Design the lock-side wall of a floor-standing cabinet with a motor at the back and switchgear in front. Depths count from the machine's axis, heights from the floor; the wall's outer face is 260 mm from the cabinet's middle plane.

- Welded to the back sheet at depth 1,550, to a partition at 1,892, and to floor and roof at heights 60 and 1,266.
- The front plane is at 2,100. There a door seal presses 205 to 215 mm from the middle, and the lock's tongue hooks in as far as 214.
- Filter fan, snap-in, 125 mm square: depth 2,000, height 190.
- Oiler (5 kg full) at depth 1,720, height 1,150, and air unit (1 kg) at height 690: each has two M5 screws side by side, 120 apart, and a 39 mm spigot between them.
- The motor's axis is at 1,723. Its fan draws from below height 610 and blows up along the body.

Lint everywhere. 120 a year.

One piece of 2 mm DC01 with one bend does it. The wall runs from depth 1,550 to 2,100, then turns in 60 mm. That return ends 200 mm from the middle, so it gives the seal a flat face and the lock's tongue 14 mm to hook behind. It also stiffens the free front edge.

All openings are laser-cut before bending: the 125 mm square for the fan, and for oiler and air unit a 40 mm hole between two of 5.5 mm.

The motor breathes through 27 slots of 200 by 6 mm, centred on its axis. Twenty lie below the motor, where its fan draws, and seven beside the body, where warm air leaves. Together they open about 320 cm². A height of 6 mm keeps fingers out.

The sheet is brushed to break its edges, and painted.

CAD program (CadQuery, mm):

```python
"""Cabinet side."""

import cadquery as cq

LEG_OUT = 1520
HOOD_TOP = 1266
MOTOR_R = 1723
CABINET_FRONT = 2100
CABINET_HALF = 260
CABINET_Z0 = 60
CABINET_T = 2
CABINET_RETURN = 60
OILER_AT, OILER_SCREWS, AIR_UNIT_AT, AIR_UNIT_SCREWS, FAN_AT, FAN_HOLE = (1720, 1150), (-60, 60), (1720, 690), (-60, 60), (2000, 190), 125
MOTOR_VENTS, MOTOR_VENT = [z + 16 * k for z, rows in ((236, 20), (820, 7)) for k in range(rows)], (200, 6)
GROMMET_HOLE = 40

joint_x = LEG_OUT + 30
middle_z = (CABINET_Z0 + HOOD_TOP) / 2
cut_depth = CABINET_HALF + CABINET_T

# The folded sheet, with an inside bend radius of one thickness
sheet = (
    cq.Workplane("XY", origin=(0, 0, CABINET_Z0))
    .polyline([
        (joint_x, -CABINET_HALF),
        (CABINET_FRONT, -CABINET_HALF),
        (CABINET_FRONT, CABINET_RETURN - CABINET_HALF),
        (CABINET_FRONT - CABINET_T, CABINET_RETURN - CABINET_HALF),
        (CABINET_FRONT - CABINET_T, CABINET_T - CABINET_HALF),
        (joint_x, CABINET_T - CABINET_HALF),
    ])
    .close()
    .extrude(HOOD_TOP - CABINET_Z0)
    .edges(cq.selectors.NearestToPointSelector((CABINET_FRONT, -CABINET_HALF, middle_z)))
    .fillet(2 * CABINET_T)
    .edges(cq.selectors.NearestToPointSelector((CABINET_FRONT - CABINET_T, CABINET_T - CABINET_HALF, middle_z)))
    .fillet(CABINET_T)
)

fan_window = (
    cq.Workplane("XY")
    .box(FAN_HOLE, 2 * CABINET_T, FAN_HOLE)
    .edges("|Y")
    .fillet(2)
    .translate((FAN_AT[0], -CABINET_HALF, FAN_AT[1]))
)

screws = [
    (at[0] + x, at[1])
    for at, offsets in ((OILER_AT, OILER_SCREWS), (AIR_UNIT_AT, AIR_UNIT_SCREWS))
    for x in offsets
]

result = (
    sheet.cut(fan_window)
    .copyWorkplane(cq.Workplane("XZ"))
    # Motor vents
    .pushPoints([(MOTOR_R, z) for z in MOTOR_VENTS])
    .slot2D(*MOTOR_VENT)
    .cutBlind(cut_depth)
    # Screw and spigot holes of the oiler and the air unit
    .pushPoints(screws)
    .circle(5.5 / 2)
    .cutBlind(cut_depth)
    .pushPoints([OILER_AT, AIR_UNIT_AT])
    .circle(GROMMET_HOLE / 2)
    .cutBlind(cut_depth)
)
```
